At the end of a toy's scissor tongue, this piece picks a bait disc off the floor and carries it home. It is also the last bar of the tongue's lower layer.
- From its middle pivot, the rear pivot lies 18 mm back. Both take steel rivets. At the middle the piece turns on a 2.4 mm shoulder; at the rear a 1.7 mm shank is set tight in it. The middle rivet's head, 3.7 mm across, and the rear one's rolled end, 2.9 mm across, must lie flush in the underside.
- The pick-up point is 7.7 mm ahead of the middle pivot and 4.6 mm to the left, seen from above, facing down.
- The upper layer's last bar, 4 mm wide, lies on this one and turns on the same middle pivot. With the tongue in, it points 161° anticlockwise from this one, seen from above. Whatever rises beside it must clear it.
- The disc weighs at most 2 g and has a steel core, 14 mm across, flush with its top. On the way home it is accelerated at about 20 m/s².
- A fixed plate then strips the disc off, and the tip must ride up onto that plate.
- A child may bite or pull it. Whatever holds the disc must never come out.

The maker needs 150,000 a year.

The disc needs 0.002 x 20 = 0.04 N to be carried, and 0.02 N for its weight. The 0.04 N acts along its face, where only friction holds it: at a coefficient of 0.2, the magnet must pull with 0.04 / 0.2 + 0.02 = 0.22 N. That is still little, so a small magnet of 6 x 1.5 mm is the simplest gripper. Loose, it would be the toy's most dangerous piece. It is therefore moulded into the tip, not glued.

Acetal suits both the pivots and the sliding. The cup is 9.2 mm across and 4.4 mm high, with 1.6 mm of plastic round the magnet and about 1.4 mm or more above and below. With the tongue in, it clears the upper bar by 9 x sin 50° - 4.6 - 2 = 0.3 mm. Only two 1.6 mm holes remain, where core pins hold the magnet in the mould. The 1.5 mm below it weakens the pull, but also helps the plate to strip the disc. Both are to be tested.

A broad web joins the cup to the bar, which is 2.2 mm thick. The middle bore is 2.5 mm to turn, the rear one 1.7 mm to hold its rivet, and both have sunk seats, for the one's head and the other's rolled end. The cup's lower edge is bevelled by 1.2 mm to climb the plate.

The model, in CadQuery:

```python
"""Tongue tip. The last lower link. A broad web carries the cup, which is moulded round the magnet; that is nipped between two core pins, and magnetised afterwards.
The piece lies upside down here: the middle pivot is at the origin, x points back, y to the left and z down."""

import math
import cadquery as cq


def polar(start, length, angle):
    return start[0] + length * math.cos(math.radians(angle)), start[1] + length * math.sin(math.radians(angle))


def bearing(start, end):
    return math.degrees(math.atan2(end[1] - start[1], end[0] - start[0]))


CLOSE_PLAY = 0.1
LINK = 36
LINK_THICK = 2.2
LINK_EYE = 5.5
LINK_WIDE = 4
LINK_EDGE = 0.4
RIVET, RIVET_SHANK, RIVET_HEAD, RIVET_SUNK = 2.4, 1.7, 3.7, 0.55  # one link runs on the shoulder, the other is set tight against it
LINK_BORE = RIVET + CLOSE_PLAY
TIP_D, TIP_AHEAD, TIP_ANGLE, TIP_FLOOR, TIP_RAMP = 9.2, 9, 211, 1.5, 1.2
MAGNET_D, MAGNET_THICK = 6, 1.5


def outline(corners):
    """Lines and arcs anticlockwise round corners (a, b, radius of an arc about that centre)."""
    corners = [((a, b), r) for a, b, r in corners]
    pairs = list(zip(corners, corners[1:] + corners[:1]))
    normals = [bearing(p, q) - math.degrees(math.acos((r - s) / math.dist(p, q))) for (p, r), (q, s) in pairs]
    path = cq.Workplane("XY").moveTo(*polar(*corners[0], normals[-1]))
    for k, ((p, r), (q, s)) in enumerate(pairs):
        come, go = normals[k - 1], normals[k]
        sweep = (go - come) % 360
        path = path.threePointArc(polar(p, r, come + sweep / 2), polar(p, r, go))
        if k < len(pairs) - 1:
            path = path.lineTo(*polar(q, s, go))
    return path.close().val()


def lathe(profile, at, level=0):
    """The solid swept about an upright axis by a profile of (radius, z)."""
    return cq.Workplane("XZ", origin=(*at, level)).polyline(profile).close().revolve(360, (0, 0, 0), (0, 1, 0))


def link(eyes, web):
    """A lattice link along x, its inner face on z = 0. eyes: place and bore; web: an outline that belongs to it. The outer face is sunk for the rivets and chamfered to ride onto the mouth plate."""
    first, last = eyes[0][0], eyes[-1][0]
    profile = (
        cq.Sketch()
        .push([((first + last) / 2, 0)])
        .slot(last - first, LINK_WIDE)
        .reset()
        .push([(x, 0) for x, bore in eyes])
        .circle(LINK_EYE / 2)
        .reset()
        .face(outline(web))
        .clean()
    )
    part = cq.Workplane("XY").placeSketch(profile).extrude(LINK_THICK).faces(">Z").edges().chamfer(LINK_EDGE)
    for x, bore in eyes:
        part = (
            part.faces(">Z")
            .workplane(origin=(x, 0, LINK_THICK))
            .cboreHole(bore, RIVET_HEAD + CLOSE_PLAY, RIVET_SUNK)
        )
    return part


TIP = polar((0, 0), TIP_AHEAD, -TIP_ANGLE)


def make_magnet(at, level):
    r = MAGNET_D / 2
    return lathe([(0, 0), (r - 0.15, 0), (r, 0.2), (r, MAGNET_THICK - 0.2), (r - 0.15, MAGNET_THICK), (0, MAGNET_THICK)], at, level)


r, floor = TIP_D / 2, LINK_THICK - TIP_FLOOR
cup = lathe([(0, -LINK_THICK), (r - 0.05, -LINK_THICK), (r, LINK_THICK - TIP_RAMP), (r - TIP_RAMP, LINK_THICK), (0, LINK_THICK)], TIP)
core_pins = cq.Workplane("XY", origin=(*TIP, 0)).circle(1.6 / 2).extrude(5, both=True)

result = (
    link([(0, LINK_BORE), (LINK / 2, RIVET_SHANK)], [(0, 0, LINK_EYE / 2 + 0.1), (LINK / 4, 0.1, 1.6), (*TIP, r - TIP_RAMP)])
    .union(cup)
    .cut(make_magnet(TIP, floor - MAGNET_THICK))
    .cut(core_pins)
)
```
